Between the gearcase and the plastic motor housing of a hand tool stands this part. Positions run back from the gearcase joint, x across and y up from the motor's axis. The gearcase brings M5 screws at (±25.5, 0) and 4 mm dowels at (±26.5, −7.5), 6.5 mm deep. The housing, a rounded square 66 mm across, meets it at 28 mm with 6.9 mm spigots, 1.5 mm high, and 3.9 mm screws at (±22.5, ±22.5). It holds a 608 bearing (22 × 7) on the axis at 18 to 25 mm, kept by a plate on M3 screws at (±16.5, 7.5), and a 625 (16 × 5) at y −14.4, 9.5 to 14.5 mm, with a 24.6 mm gear in front of it. The motor's 8 mm shaft, with a 12 mm clip just ahead of the 608, runs forward through the part to drive that gear. A 49 mm fan behind must blow out here. Side loads reach 400 N, 66 mm ahead of the joint. 2,000 a year, in site dust.

Two bearings, a gear well and air outlets in one thin box would mean a lot of milling, so at 2,000 a year I die-cast it in A380, with 3 mm walls and draft, and machine only the joint face, holes and fits. It is powder coated with these masked.

The gear mesh depends on the 625's seat lining up with the gearcase, so that seat and the dowel holes are bored in one setting, within 0.015 mm. The side load is 26 Nm; with one M5 screw as fulcrum the other pulls about 500 N. Their threads are 11.5 mm deep.

Nylon shrinks and swells, so the housing's four spigots sit in radial slots, 7 mm wide and 7.8 mm long: they centre the shield whatever the housing's exact size. Three notches in the rear edge, 20 × 5 mm, let the air out at both sides and below. Small webs tie the gear well to the outer wall.

The part in FreeCAD (millimetres):

```python
"""End shield. z runs back, with the gearcase joint at z = 30 and the motor's axis at x = y = 0."""

from math import atan2, cos, degrees, hypot, radians, sqrt, tan
import FreeCAD as App
import Part
from FreeCAD import Vector

PITCH = {3: 0.5, 4: 0.7, 5: 0.8, 6: 1}
CLEAR = {3: 3.4, 4: 4.5, 5: 5.5}
DRAFT = 1
ARMATURE_PINION, FIRST_GEAR = (0.9, 5, 0.6, 25, -25), (0.9, 24, -0.6, 25, 25)
LAY_Z = -FIRST_GEAR[0] * (ARMATURE_PINION[1] + FIRST_GEAR[1]) / 2 / cos(radians(FIRST_GEAR[4]))
PRESS = 0.02
LAY_REAR = (39.5, 44.5)
REAM_LEAD = 0.5
COLLAR_L = 30
COLLAR_SCREWS = [(-25.5, 0), (25.5, 0)]
CASE_DOWELS, CASE_DOWEL_D, CASE_DOWEL_DEPTH = [(-26.5, -7.5), (26.5, -7.5)], 4, 6.5
SHIELD_END, FLAT, CORNER, CORNER_R, SHIELD_WALL, SHIELD_EDGE = 58, 33, 28, 5, 3, 1
NOTCH, NOTCH_DROP = (20, 5), 5  # air outlets; the middles of those at the sides lie 5 under the axis
CORNER_SCREWS, CORNER_SINK = [(x, y) for x in (-22.5, 22.5) for y in (-22.5, 22.5)], (8, 52.5)
FRONT_BEARING, FRONT_BEARING_D, LAY_BEARING_D, WELL_D = (48, 55), 22, 16, 26.5  # 608 and 625
COVER_SCREWS = [(-16.5, 7.5), (16.5, 7.5)]
COVER_SINK = (9, 50)
SHIELD_THREAD, SHAFT_ROOM_D, SHAFT_ROOM_END = 11.5, 14, 46.5
SPIGOT_SEAT = (7.8, 7, 1.8)
SHIELD_WEBS = [(6, (9, -28)), (3.5, (16.6, -20.3))]  # tie the gear well to the wall
UP = Vector(0, 0, 1)


def rod(d, z0, z1, at=(0, 0), draft=0):
    """A round from z0, where it has the diameter d, to z1; it narrows by the draft on the way."""
    height, start, direction = abs(z1 - z0), Vector(*at, z0), Vector(0, 0, z1 - z0)
    if draft:
        return Part.makeCone(d / 2, d / 2 - height * tan(radians(draft)), height, start, direction)
    return Part.makeCylinder(d / 2, height, start, direction)


def tapped(part, places, size, depth):
    """Blind thread at the given places, drilled three pitches deeper."""
    for at in places:
        part = part.cut(rod(size, COLLAR_L, COLLAR_L + depth, at))
        part = part.cut(rod(size - PITCH[size], COLLAR_L, COLLAR_L + depth + 3 * PITCH[size], at))
    return part


def reamed(part, places, d, depth):
    """Blind dowel hole at the given places, with a flat floor under the reamer's lead."""
    for at in places:
        part = part.cut(rod(d, COLLAR_L, COLLAR_L + depth, at))
        part = part.cut(rod(d - 0.2, COLLAR_L, COLLAR_L + depth + REAM_LEAD, at))
    return part


def square_outline(inset, z, shrink=0):
    """Four bowed sides with rounded corners, at the height z and drawn in by shrink."""
    corner, flat, corner_r = CORNER - inset, FLAT - inset, CORNER_R - inset
    bow = flat - corner
    side_r = (corner**2 + bow**2) / (2 * bow)
    back = side_r - flat  # from the axis to the centre of a side's arc
    mid = (sqrt(2 * (side_r - corner_r) ** 2 - back**2) - back) / 2  # x and y of a corner's centre
    half = degrees(atan2(mid, mid + back))
    edges = []
    for turn, x, y in (0, 1, 0), (90, 0, 1), (180, -1, 0), (270, 0, -1):
        side_centre = Vector(-back * x, -back * y, z)
        corner_centre = Vector(mid * (x - y), mid * (x + y), z)
        edges.append(Part.makeCircle(side_r - shrink, side_centre, UP, turn - half, turn + half))
        edges.append(Part.makeCircle(corner_r - shrink, corner_centre, UP, turn + half, turn + 90 - half))
    return Part.Wire(edges)


def square_barrel(inset, end, draft=DRAFT):
    """The rounded square of the end shield, from its joint with the housing to z = end."""
    shrink = (SHIELD_END - end) * tan(radians(draft))
    return Part.makeLoft([square_outline(inset, SHIELD_END), square_outline(inset, end, shrink)], True, True)


def outlet(x, y, width, height):
    """An air outlet around x, y, open to the joint with the housing."""
    sections = []
    for z, shrink in (SHIELD_END, 0), (SHIELD_END - NOTCH[1], NOTCH[1] * tan(radians(5))):
        a, b = width / 2 - shrink, height / 2 - shrink
        corners = [(-a, -b), (a, -b), (a, b), (-a, b), (-a, -b)]
        sections.append(Part.makePolygon([Vector(x + dx, y + dy, z) for dx, dy in corners]))
    return Part.makeLoft(sections, True, True)


def spigot_seat(angle):
    """The slot around a corner screw, lengthwise away from the axis."""
    length, width, depth = SPIGOT_SEAT
    reach, r = hypot(*CORNER_SCREWS[0]), width / 2
    x0, x1 = reach - (length - width) / 2, reach + (length - width) / 2
    outline = Part.Wire([
        Part.makeCircle(r, Vector(x1, 0, SHIELD_END), UP, -90, 90),
        Part.makeLine(Vector(x1, r, SHIELD_END), Vector(x0, r, SHIELD_END)),
        Part.makeCircle(r, Vector(x0, 0, SHIELD_END), UP, 90, 270),
        Part.makeLine(Vector(x0, -r, SHIELD_END), Vector(x1, -r, SHIELD_END)),
    ])
    seat = Part.Face(outline).extrude(Vector(0, 0, -depth))
    seat.rotate(Vector(0, 0, 0), UP, angle)
    return seat


def shield_rear_core():
    """The hollow behind the end shield's deck."""
    deck, lay, w = COLLAR_L + SHIELD_WALL, (0, LAY_Z), 2 * SHIELD_WALL
    bosses = [(FRONT_BEARING_D + w, FRONT_BEARING[1], (0, 0)), (WELL_D + w, LAY_REAR[0] + SHIELD_WALL, lay), (LAY_BEARING_D + w, LAY_REAR[1] + 4, lay)]
    bosses += [(12, SHIELD_END, p) for p in CORNER_SCREWS] + [(COVER_SINK[0] + 5, FRONT_BEARING[1], p) for p in COVER_SCREWS]
    bosses += [(11, 46.5, p) for p in COLLAR_SCREWS] + [(9, 40, p) for p in CASE_DOWELS]
    bosses += [(d, LAY_REAR[0] + SHIELD_WALL - 0.5, p) for d, at in SHIELD_WEBS for p in (at, (-at[0], at[1]))]
    core = square_barrel(SHIELD_WALL, deck, 2)
    for d, top, at in bosses:
        core = core.cut(rod(d, top, deck, at, -2))
    core = core.fuse(rod(FRONT_BEARING_D, FRONT_BEARING[1], FRONT_BEARING[0]))
    core = core.fuse(rod(SHAFT_ROOM_D, FRONT_BEARING[0] + 1, SHAFT_ROOM_END, draft=3))
    # air outlets at both sides and below
    core = core.fuse(outlet(-FLAT, -NOTCH_DROP, 12, NOTCH[0]))
    core = core.fuse(outlet(FLAT, -NOTCH_DROP, 12, NOTCH[0]))
    core = core.fuse(outlet(0, -FLAT, NOTCH[0], 12))
    return core.removeSplitter()


def shield_body():
    """The end shield with its front pockets."""
    lay = (0, LAY_Z)
    shield = square_barrel(0, COLLAR_L)
    front_edges = [e for e in shield.Edges if e.BoundBox.ZMax < COLLAR_L + 0.1]
    shield = shield.makeFillet(SHIELD_EDGE, front_edges)
    shield = shield.cut(rod(WELL_D, LAY_REAR[0], COLLAR_L, lay, -3))
    shield = shield.cut(rod(LAY_BEARING_D, LAY_REAR[0], LAY_REAR[1], lay))
    shield = shield.cut(rod(11, LAY_REAR[1] - 1, LAY_REAR[1] + 1, lay, 3))
    shield = shield.cut(rod(SHAFT_ROOM_D, SHAFT_ROOM_END, COLLAR_L, (0, 2.6), -2))
    for (d, floor), places in (CORNER_SINK, CORNER_SCREWS), (COVER_SINK, COVER_SCREWS):
        for at in places:
            shield = shield.cut(rod(d, floor, COLLAR_L, at, -1.5))
    return shield


shield = shield_body().cut(shield_rear_core())
for at in CORNER_SCREWS:
    shield = shield.cut(rod(CLEAR[4], SHIELD_END, COLLAR_L, at))
for angle in (45, 135, 225, 315):
    shield = shield.cut(spigot_seat(angle))
for at in COVER_SCREWS:
    shield = shield.cut(rod(CLEAR[3], SHIELD_END, COLLAR_L, at))
shield = tapped(shield, COLLAR_SCREWS, 5, SHIELD_THREAD)
shield = reamed(shield, CASE_DOWELS, CASE_DOWEL_D + PRESS, CASE_DOWEL_DEPTH)

result = shield.removeSplitter()
Part.show(result)
```
